Behind the wing of a survey drone, a boom of 30 x 27 mm carbon tube is divided at the rear lift motor, and 100 splices a year must carry the tail across the gap. With the motor's axis as datum, the forward tube ends 18 mm ahead and the tail tube begins 60 mm aft; a two-piece motor clamp of 30 mm bore closes over both ends and is kept from turning by an M4 screw from above at 50 mm aft. The tail loads the boom with up to about 50 N at 558 mm aft, the motor controller's three leads leave downward through an 18 x 26 mm window in the clamp at the datum, and thinner leads run on inside to the tail.

A motor clamp wants metal under it, and a screw can't be tapped into a 1.5 mm carbon wall. So the splice fills the gap between the tubes with a band of their own 30 mm diameter, 78 mm long, that carries the M4 thread and the lead window. The clamp sees one even cylinder.

From each end of the band a spigot of 26.85 mm is glued into a tube's 27 mm bore: 50 mm long forward, and 60 mm in the tail tube. The 24 mm bore runs right through for the tail's leads.

It is turned from drawn 7075-T6 tube, then the window is milled and the thread tapped opposite it. At the aft spigot's root the tail gives 50 x 498 = 25 N m; over 687 mm³ that is 36 MPa. At the window 28 N m meets about 745 mm³, 38 MPa. The forward spigot's root bears most: 50 x 576 = 29 N m over 687 mm³, 42 MPa. Yield is 503, so the wall is set by the thread and by machining more than by strength.

The model, in FreeCAD:

```python
"""Tail splice. Bonded into both tubes inside the rear mount, it carries the tail. From the motor's axis, z points aft and y up."""

from math import copysign
import FreeCAD as App
import Part
from FreeCAD import Vector

BOOM_D = 30
MOUNT_GAP = 18
LEAD_WINDOW = (18, 26)
SPIGOT_D, SPIGOT_BORE = 26.85, 24  # outside of both spigots, and the bore right through
TAIL_SPLICE = ((60, 60), (-MOUNT_GAP, -50))
MOUNT_LOCK_Y = 50


def turned(profile):
    """A round piece about z, from (radius, z) points."""
    points = [Vector(r, 0, z) for r, z in profile]
    face = Part.Face(Part.makePolygon(points + points[:1]))
    return face.revolve(Vector(0, 0, 0), Vector(0, 0, 1), 360)


def spigot(shoulder, length):
    """(radius, z) from the chamfered end of a spigot to its shoulder; a negative length points to -z, which is forward."""
    end, r = shoulder + length, SPIGOT_D / 2
    return (r - 0.5, end), (r, end - copysign(2, length)), (r, shoulder), (BOOM_D / 2, shoulder)


def two_spigots(top, bottom):
    return *spigot(*top), *spigot(*bottom)[::-1], (SPIGOT_BORE / 2, sum(bottom)), (SPIGOT_BORE / 2, sum(top))


profile = two_spigots(*TAIL_SPLICE)
lock_z = MOUNT_LOCK_Y
port = True

p = turned(profile)
p = p.cut(Part.makeCylinder(2, BOOM_D, Vector(0, 0, lock_z), Vector(0, 1, 0)))
if port:
    width, height = LEAD_WINDOW
    window = Part.makeBox(width, BOOM_D, height, Vector(-width / 2, -BOOM_D, -height / 2))
    window = window.makeFillet(5, [e for e in window.Edges if e.BoundBox.YLength > BOOM_D / 2])
    p = p.cut(window)

result = p
Part.show(result)
```
